- Sheet for the rotor of a servo motor that must run smoothly at crawling speed and reverse quickly; top speed 4,000 rpm.
- It turns in a stator of stamped sheets with a 76 mm bore and twelve slots.
- The rotor is four packs, each 15 mm long, bonded on a 28 mm shaft with one straight key. The key is 6 mm wide and its top is 16.5 mm from the axis.
- Eight poles: each pack holds eight flat magnets, 22 × 4 × 14.8 mm and 9.8 g, glued in.
- All packs use the same sheet.
- 120 per motor, 6 million a year.

Smooth running decides the pattern. Twelve slots and eight poles pull in step every 15°, so four packs, each turned 3.75° from the last, largely cancel the cogging. The key is straight, so I put four notches in the sheet, each 3.75° further round than a quarter turn would bring it. Each pack takes the key in another notch, and a 2 mm hole marks the first.

The sheet is M400-50A, 0.5 mm, stamped from the disc that the stator's bore leaves. Its crowns are 37.5 mm from the axis for a 0.5 mm gap. The pole faces curve away to 36.5 mm at their edges, which brings the field nearer to a sine.

The magnet pockets have 0.1 mm of play. Outside their corners a bridge of about 1.15 mm remains: thin, so that little flux leaks through it, yet at top speed it bears only about 3 MPa on average. Eight 8 mm holes lower the inertia.

The model, in CadQuery:

```python
"""Rotor lamination."""

import math
import cadquery as cq

SHEET = 0.5
TEETH = 12
BORE_D = 76
POLES, AIR_GAP, POLE_EDGE_GAP = 8, 0.5, 1.5
MAGNET_W, MAGNET_T, MAGNET_R, MAGNET_PLAY = 22, 4, 32, 0.1
PACKS = 4
SKEW_STEP = 360 / math.lcm(TEETH, POLES) / PACKS  # the packs' cogging cancels
NOTCH_ANGLES = [90 * k + (k - (PACKS - 1) / 2) * SKEW_STEP for k in range(PACKS)]  # each pack takes the key in another notch
NOTCH_W, NOTCH_L, NOTCH_R, MARK_R, MARK_D = 6.05, 6, 16.8, 20, 2  # a hole marks the first notch
LIGHT_CIRCLE, LIGHT_D = 47, 8
PACK_BORE = 28.05


def polar(radius, degrees):
    return radius * math.cos(math.radians(degrees)), radius * math.sin(math.radians(degrees))


def pattern(circle, start, count=4):
    return [polar(circle / 2, start + 360 * k / count) for k in range(count)]


LIGHT_SPOTS = pattern(LIGHT_CIRCLE, 0, POLES)
MARK_SPOT = polar(MARK_R, 180 / POLES)
POLE_CROWN_R, POLE_EDGE_R = BORE_D / 2 - AIR_GAP, BORE_D / 2 - POLE_EDGE_GAP
POCKET_SIZE, POCKET_RADIUS = (MAGNET_T + MAGNET_PLAY, MAGNET_W + MAGNET_PLAY), 0.3

pitch = 360 / POLES
outline = cq.Workplane("XY").moveTo(*polar(POLE_EDGE_R, -0.5 * pitch))
for k in range(POLES):  # cambered pole faces, for a sinusoidal field
    outline = outline.threePointArc(polar(POLE_CROWN_R, k * pitch), polar(POLE_EDGE_R, (k + 0.5) * pitch))

lamination = (
    outline.close().extrude(SHEET)
    .pushPoints([(0, 0)]).circle(PACK_BORE / 2).cutThruAll()
)

notch = (
    cq.Workplane("XY")
    .box(NOTCH_L, NOTCH_W, SHEET, centered=(True, True, False))
    .edges("|Z").fillet(POCKET_RADIUS)
    .translate((NOTCH_R - NOTCH_L / 2, 0, 0))
)
for angle in NOTCH_ANGLES:
    lamination = lamination.cut(notch.rotate((0, 0, 0), (0, 0, 1), angle))

lamination = lamination.pushPoints([MARK_SPOT]).circle(MARK_D / 2).cutThruAll()

pocket = (
    cq.Workplane("XY")
    .box(*POCKET_SIZE, SHEET, centered=(True, True, False))
    .edges("|Z").fillet(POCKET_RADIUS)
    .translate((MAGNET_R, 0, 0))
)
for k in range(POLES):
    lamination = lamination.cut(pocket.rotate((0, 0, 0), (0, 0, 1), k * pitch))

lamination = lamination.pushPoints(LIGHT_SPOTS).circle(LIGHT_D / 2).cutThruAll()

result = lamination
```
